This piece joins a robot's roll reducer to its forearm and turns with them. Measure x forward from the reducer's output face.

- Output at x = 0: 62 mm register, 2 mm deep, eight M4 threads on a 46 mm circle, facing forward. A 15 mm cable tube is bonded in on the axis.
- The reducer's still housing lies behind: 74 mm across up to x = -3, 95 mm up to -11, with screw heads on an 84 mm circle up to -8. The still elbow face is at -34.5.
- A seal ring, 99 mm outside and 7 mm long, is bonded in with its rear at -33.5.
- Forearm face at x = 66: 66 mm spigot, 3 mm long; six M5 screws from the front at (±15, ±37) and (0, ±40).
- A 4 mm gauge pin enters from the top at x = -23.5. In use a push-in rubber plug closes its hole, which lies inside the seal.

Stay within 110 mm across. Bending reaches 137 N m and twist 56 N m. It gets hosed down. We need 3,000 a year.

The part has to be stiff, watertight and hollow at both ends, so it is an A356 gravity die casting between two sand cores. The front hollow is 96 mm wide behind a 66 mm mouth, which no solid core could leave.

The outside is 104 mm. A 7 mm web takes the reducer's register and screws. Ahead of it the wall is 4 mm: 137 N m on 30,300 mm³ is 4.5 MPa, so stiffness and casting set the wall, not strength. The front flange is 13 mm thick and tapped right through for the M5s. Its 66 mm bore also lets a driver reach the M4 heads, which span 53 mm.

The rear skirt carries just the seal ring and the gauge pin's hole. It is bored to 97 mm, which clears the still housing by 1 mm all round and leaves 3.5 mm of wall, or 2.5 mm at the ring's seat. Its end stops 1 mm short of the elbow. Both ends are machined.

The part in build123d (millimetres):

```python
"""Forearm tube. X runs forward, and the reducer's output face, the brief's x = 0, is at x = 104 here."""

import math
from typing import NamedTuple
from build123d import *

WALL = 5
TUBE_START, TUBE_SEAM, TUBE_END, TUBE_RADIUS = 70.5, 102, 170, 52
PLUS_X = (1, 0, 0)
MINUS_X = (-1, 0, 0)
PLUS_Z = (0, 0, 1)
CENTRE = (0, 0)
G1_8 = 9.73
PITCH = {3: 0.5, 4: 0.7, 5: 0.8, 6: 1, 8: 1.25, G1_8: 0.907, 10: 1.5, 12: 1, 50: 1}  # M12 and M50 are fine pitch
CLEARANCE = {3: 3.4, 4: 4.5, 5: 5.5, 6: 6.6, 8: 9}
LEAD_IN = 0.4
REAM_RELIEF = 0.6
BOND = 0.1  # play of a bonded seat
HOMING_PIN = 4
J4_HOMING_X = 80.5


class Holes(NamedTuple):
    kind: str  # drill, tap, ream, bore (a fit) or pocket
    d: float
    depth: float
    out: tuple
    at: list
    through: bool = False


class HollowUnit(NamedTuple):
    """A closed strain wave reducer with a hollow shaft; its flange seats on z = 0."""
    size: int
    ratio: int
    torque: int
    flange: float
    thick: float
    screws: tuple  # circle, count, size
    body: float
    depth: float
    face: float
    output: float
    output_screws: tuple
    bore: float
    shaft: float
    end: float
    end_z: float
    end_screws: tuple
    grams: tuple

    @property
    def end_side(self):
        """1 if the input shaft ends beyond the output, -1 if behind the housing."""
        return 1 if self.end_z > 0 else -1


J4_UNIT = HollowUnit(20, 50, 25, 95, 8, (84, 12, 3), 74, 25.5, 19, 62, (46, 8, 4), 21, 26, 34, -31.5, (27.5, 6, 3), (938, 276, 120))
OUTPUT_PILOT = 2
J4_SEAT = 85
J4_OUTPUT_X, TUBE_WEB_X, TUBE_FLANGE_X = J4_SEAT + J4_UNIT.face, 111, 157
CABLE_TUBE = (15, 1)
J4_LINER = (96, 99, 7)
FOREARM_PILOT = (66, 3)
FOREARM_SCREWS = [(y, side * z) for side in (-1, 1) for y, z in ((-15, 37), (0, 40), (15, 37))]


def polar(radius, degrees):
    return radius * math.cos(math.radians(degrees)), radius * math.sin(math.radians(degrees))


def bolt_circle(diameter, count, start=0.0, centre=(0, 0)):
    return [(centre[0] + u, centre[1] + v) for u, v in (polar(diameter / 2, start + 360 * k / count) for k in range(count))]


def polygon(plane, points):
    return plane * Face(Wire.make_polygon(points))


def half_section(points):
    """A (radius, z) profile to revolve about Z."""
    return polygon(Plane.XZ, points)


def on_x(x, points):
    return [(x, u, v) for u, v, *_ in points]


def ream_drill(diameter):
    return round(diameter - 0.2, 1) if diameter < 13 else round(diameter) - 0.5


def cut_holes(*groups):
    """Cuts groups of holes out of the part that is being built."""
    cutters = []
    for holes in groups:
        r, depth = holes.d / 2, holes.depth
        wall = [(r + LEAD_IN, 0), (r, -LEAD_IN)] if holes.kind in ("bore", "ream") else [(r, 0)]
        wall += [(r, -depth)]
        if holes.kind in ("tap", "ream") and not holes.through:
            core, spare = (holes.d - PITCH[holes.d], 1.6 * PITCH[holes.d]) if holes.kind == "tap" else (ream_drill(holes.d), REAM_RELIEF)
            wall += [(core / 2, -depth), (core / 2, -depth - spare)]
        with BuildPart(mode=Mode.PRIVATE) as cutter:
            revolve(half_section([(0, 0), *wall, (0, wall[-1][1])]), Axis.Z)
        cutters += [cutter.part.moved(Plane(point, z_dir=holes.out).location) for point in holes.at]
    add(cutters, mode=Mode.SUBTRACT)


def ring(screws, centre=CENTRE):
    """Places of a ring of screws, half a step off the axes."""
    return bolt_circle(screws[0], screws[1], 180 / screws[1], centre)


TUBE_HOLES = [
    Holes("pocket", J4_UNIT.flange + 2, J4_SEAT + J4_UNIT.thick + 4 - TUBE_START, MINUS_X, on_x(TUBE_START, [CENTRE])),
    Holes("bore", *J4_LINER[1:], MINUS_X, on_x(TUBE_START, [CENTRE])),
    Holes("bore", J4_UNIT.output, OUTPUT_PILOT, MINUS_X, on_x(J4_OUTPUT_X - OUTPUT_PILOT, [CENTRE])),
    Holes("bore", CABLE_TUBE[0] + BOND, TUBE_WEB_X - J4_OUTPUT_X, MINUS_X, on_x(J4_OUTPUT_X, [CENTRE]), True),
    Holes("drill", CLEARANCE[4], TUBE_WEB_X - J4_OUTPUT_X, MINUS_X, on_x(J4_OUTPUT_X, ring(J4_UNIT.output_screws)), True),
    Holes("bore", FOREARM_PILOT[0], TUBE_END - TUBE_FLANGE_X, PLUS_X, on_x(TUBE_END, [CENTRE]), True),
    Holes("tap", 5, TUBE_END - TUBE_FLANGE_X, PLUS_X, on_x(TUBE_END, FOREARM_SCREWS), True),
]
TUBE_HOMING = Holes("ream", HOMING_PIN, WALL, PLUS_Z, [(J4_HOMING_X, 0, TUBE_RADIUS)], True)


def tube_skin(stock=0.0):
    start, end = TUBE_START - stock, TUBE_END + stock
    with BuildPart() as tube:
        revolve(polygon(Plane.XY, [(start, 0), (start, TUBE_RADIUS), (TUBE_SEAM - 1, TUBE_RADIUS), (TUBE_SEAM, TUBE_RADIUS - 0.6), (TUBE_SEAM + 1, TUBE_RADIUS), (end, TUBE_RADIUS), (end, 0)]), Axis.X)
    return tube.part


def tube_room(stock=0.0):
    inner, pilot, seat = TUBE_RADIUS - WALL, J4_OUTPUT_X - OUTPUT_PILOT, J4_UNIT.output_screws[0] / 2 + 7.5
    with BuildPart() as room:
        revolve(polygon(Plane.XY, [(TUBE_START - WALL, 0), (TUBE_START - WALL, inner), (pilot - 4, inner), (pilot, inner - 4), (pilot, 0)]), Axis.X)
        revolve(polygon(Plane.XY, [(TUBE_WEB_X + stock, 0), (TUBE_WEB_X + stock, seat), (TUBE_WEB_X - 1.5, seat), (TUBE_WEB_X - 1.5, inner - 3), (TUBE_WEB_X + 2.5, inner + 1),
                                   (TUBE_FLANGE_X - 4, inner + 1), (TUBE_FLANGE_X, inner - 3), (TUBE_FLANGE_X, FOREARM_PILOT[0] / 2 - 1.5), (TUBE_END + WALL, FOREARM_PILOT[0] / 2 - 1.5), (TUBE_END + WALL, 0)]), Axis.X)
    return room.part


with BuildPart() as tube:
    add(tube_skin())
    add(tube_room(), mode=Mode.SUBTRACT)
    cut_holes(*TUBE_HOLES, TUBE_HOMING)

result = tube.part
```
